Design the front cover of a small seawater pump. It closes the impeller chamber, takes the inlet pipe and steadies the front end of the impeller's spindle. The datum is the housing's front face; forward is positive.
- Inlet: 3/4-14 NPT female, on the axis.
- Housing: bore 65.2 mm, widening to 69.1 mm at -4.5 mm and, from -1.5 mm on, to 70.2 mm at the mouth. An O-ring 65 x 2.5 mm sits in the 69.1 mm step and must seal even if the cover bows.
- Four M5 screws on an 84 mm circle.
- Spindle: 5.93 mm across, ends at +6 mm. A loose thrust washer on it has its front face at -8 mm and must be stopped there.
- Impeller: 60 mm across. Its open vanes come as far forward as -5.5 mm and work best with a small gap.

Pressure is 1.7 bar, water up to 45 C. Owners remove the cover to clean the pump. We need 20,000 a year.

Pressure pushes on the 69.1 mm seal circle with about 640 N, 160 N per screw. Polypropylene resists seawater, and at this volume the cover is injection moulded, with an unscrewing core for the inlet thread.

The rim will bow between its four ears, so the O-ring is squeezed radially. A 65 mm spigot leaves 2.05 mm for the 2.5 mm cord, which is 18%. A shoulder pushes the ring home.

Instead of a thick plate, the cover has a 3 mm dish with eight ribs of 2.8 mm that slope from inlet to rim. The dish's rear face lies at -5 mm, 0.5 mm from the vanes at their foremost.

Three arms of 2.5 mm cross the inlet and carry a hub that reaches back to -8 mm, where it stops the washer. The hub holds the spindle on a land only 2.5 mm long, 0.1 mm wider than the spindle, between two cones. It finds the spindle easily and lets the cover tilt as it comes off.

The thread's core turns, so the gaps between the arms must be formed from the rear. A bore that went on narrowing behind the thread, from 25.4 mm at 0 to 24.6 mm at -5 mm, would be an undercut of 0.4 mm a side, and arms and hub that thickened rearward would lock in the mould too. So the bore behind the thread comes down to 22.4 mm from +1 mm to 0, where the core's end must pass the thread's crests, 22.6 mm across at their narrowest, and opens to 22.5 mm at -5 mm; arms and hub taper 0.6 degrees toward the rear.

CAD program (FreeCAD, mm):

```python
"""Cover."""

import FreeCAD as App
import Part
from FreeCAD import Vector
from math import acos, cos, radians, sin, sqrt, tan

WALL = 3
DRAFT = 0.6
PLAY = 0.1
BRACKET_L = 47
BOLT_R = 42
BOSS_D = 11
HOUSING_L = 24
BOLT_HOLE = 5.5
COVER_AT = BRACKET_L + HOUSING_L
SPIGOT_R = 32.5
SPIGOT_L = 5
LEAD_IN = 0.5
SEAT_R = 34.55
SEAT_LEAD = 1.5
PILOT_L = 1.5
NPT_TAPER = 1 / 16
ENTRY = 1
COVER_R, COVER_T, DISH_R, EAR_BLEND = 39, 4, 29, 3
INLET_D, INLET_MOUTH_D, INLET_THREAD = 26.67, 26.57, 17  # 3/4-14 NPT female
INLET_R, INLET_TOP = 16.8, 18
RIBS, RIB_T, RIB_R = 8, 2.8, 32.5
EYE_R, SPIDER_ARMS, SPIDER_T, SPIDER_R, SPIDER_LAND = 11.2, 3, 2.5, 5.5, 2.5  # the thread core's end fills the eye and must pass the thread's crests
IMPELLER_AT = 52
HUB_H = 8
BUSH_PROUD = 0.5
SPINDLE_D = 5.93
THRUST_T = 2
END_FLOAT = 0.5
FRONT_THRUST_AT = IMPELLER_AT + HUB_H + BUSH_PROUD + END_FLOAT
Z_AXIS = Vector(0, 0, 1)


def lean(depth, angle=DRAFT):
    """How far a drafted wall leans over its depth."""
    return depth * tan(radians(angle))


def core_pin(diameter, length):
    """A drafted round, widest at its foot."""
    return Part.makeCone(diameter / 2, diameter / 2 - lean(length), length)


def drafted_bar(length, width, height):
    """A drafted bar, centred on its foot."""
    wires = []
    for z, inset in ((0, 0), (height, lean(height))):
        x, y = length / 2 - inset, width / 2 - inset
        wires.append(Part.makePolygon([Vector(-x, -y, z), Vector(x, -y, z), Vector(x, y, z), Vector(-x, y, z), Vector(-x, -y, z)]))
    return Part.makeLoft(wires, True, True)


def polar(shape, radius, count, start=0):
    """Copies of a shape, evenly spaced around the Z axis."""
    moved = shape.translated(Vector(radius, 0, 0))
    return [moved.rotated(Vector(), Z_AXIS, start + i * 360 / count) for i in range(count)]


def turned(points, rounded=(), radius=1):
    """A closed (r, z) profile revolved around the Z axis, with some of its corners rounded."""
    corners = [Vector(r, 0, z) for r, z in points]
    edges, last = [], corners[0]
    for i in range(1, len(corners)):
        corner = corners[i]
        if points[i] in rounded:
            before = (corners[i - 1] - corner).normalize()
            after = (corners[(i + 1) % len(corners)] - corner).normalize()
            half = before.getAngle(after) / 2
            start = corner + before * (radius / tan(half))
            middle = corner + (before + after).normalize() * (radius / sin(half) - radius)
            end = corner + after * (radius / tan(half))
            edges.append(Part.LineSegment(last, start).toShape())
            edges.append(Part.Arc(start, middle, end).toShape())
            last = end
        else:
            edges.append(Part.LineSegment(last, corner).toShape())
            last = corner
    edges.append(Part.LineSegment(last, corners[0]).toShape())
    return Part.Face(Part.Wire(edges)).revolve(Vector(), Z_AXIS, 360)


def rim_outline(z, inset):
    """The round rim with its four blended ears, drawn in by inset."""
    rim_r, boss_r, blend_r = COVER_R - inset, BOSS_D / 2 - inset, EAR_BLEND + inset
    reach = rim_r + blend_r
    angle = acos((reach**2 + BOLT_R**2 - (boss_r + blend_r) ** 2) / (2 * reach * BOLT_R))
    centre = Vector(reach * cos(angle), reach * sin(angle), z)
    to_boss = (Vector(BOLT_R, 0, z) - centre).normalize()
    to_axis = (Vector(0, 0, z) - centre).normalize()
    on_boss = centre + to_boss * blend_r
    on_blend = centre + (to_boss + to_axis).normalize() * blend_r
    on_rim = centre + to_axis * blend_r
    boss_low, blend_low, rim_low = [Vector(p.x, -p.y, z) for p in (on_boss, on_blend, on_rim)]
    quarter = [
        Part.Arc(rim_low, blend_low, boss_low).toShape(),
        Part.Arc(boss_low, Vector(BOLT_R + boss_r, 0, z), on_boss).toShape(),
        Part.Arc(on_boss, on_blend, on_rim).toShape(),
        Part.Arc(on_rim, Vector(rim_r / sqrt(2), rim_r / sqrt(2), z), Vector(on_rim.y, on_rim.x, z)).toShape(),
    ]
    return Part.Wire([edge.rotated(Vector(), Z_AXIS, 90 * i) for i in range(4) for edge in quarter])


floor, seat, tip = WALL - SPIGOT_L, INLET_TOP - INLET_THREAD, -SPIGOT_L - PILOT_L
hub, land_r = FRONT_THRUST_AT + THRUST_T - COVER_AT, (SPINDLE_D + PLAY) / 2

# ribs, sloping from the inlet down to the rim
rib = drafted_bar(COVER_R - INLET_R, RIB_T, INLET_TOP - floor).translated(Vector(0, 0, floor))
slope = turned([(0, floor), (DISH_R, floor), (RIB_R, COVER_T), (INLET_R - 0.5, INLET_TOP - 0.5), (0, INLET_TOP)])
ribs = [bar.common(slope) for bar in polar(rib, (INLET_D / 2 + COVER_R) / 2, RIBS)]

# dish with spigot and inlet
face = [(DISH_R, COVER_T), (DISH_R - lean(COVER_T - floor), floor), (INLET_R + lean(INLET_TOP - floor), floor), (INLET_R, INLET_TOP)]
pilot = [(SPIGOT_R - PILOT_L - PLAY, -SPIGOT_L), (SPIGOT_R - PILOT_L, tip), (SPIGOT_R - LEAD_IN, tip), (SPIGOT_R - lean(SPIGOT_L), tip + LEAD_IN)]
shoulder = [(SPIGOT_R, -SEAT_LEAD), (SEAT_R - PLAY, -SEAT_LEAD), (SEAT_R, 0)]  # pushes the O-ring past the seat's lead-in
dish = turned([(EYE_R + lean(SPIGOT_L), -SPIGOT_L), *pilot, *shoulder, (SPIGOT_R - 1, COVER_T), *face,
               (INLET_MOUTH_D / 2, INLET_TOP), ((INLET_MOUTH_D - NPT_TAPER * INLET_THREAD) / 2, seat),
               (EYE_R, seat), (EYE_R, 0)], rounded=face, radius=1)

# rim, blended into four ears
rim = Part.makeLoft([rim_outline(0, 0), rim_outline(COVER_T, lean(COVER_T))], True, True)
rim = rim.makeFillet(0.7, [e for e in rim.Edges if e.BoundBox.ZMin > COVER_T / 2])
rim = rim.cut(Part.makeCylinder(DISH_R + 1.5, COVER_T))
cover = dish.multiFuse(ribs + [rim]).removeSplitter()

# spider for the spindle's front end, below the reach of a fitting; turned over, so that it tapers toward the rear
arm = drafted_bar(INLET_R - WALL, SPIDER_T, SPIGOT_L)
spider = core_pin(2 * SPIDER_R, -hub).multiFuse(polar(arm, INLET_R / 2, SPIDER_ARMS, 90))
spider = spider.rotated(Vector(), Vector(0, 1, 0), 180)
cover = cover.multiFuse([spider]).removeSplitter()

# a short land between two cones finds the spindle and lets the cover tilt on it
bore = turned([(0, hub), (land_r + ENTRY, hub), (land_r, hub + ENTRY), (land_r, hub + ENTRY + SPIDER_LAND), (land_r + LEAD_IN, 0), (0, 0)])
cover = cover.cut(bore)
for pin in polar(core_pin(BOLT_HOLE, COVER_T), BOLT_R, 4):
    cover = cover.cut(pin)

result = cover
Part.show(result)
```
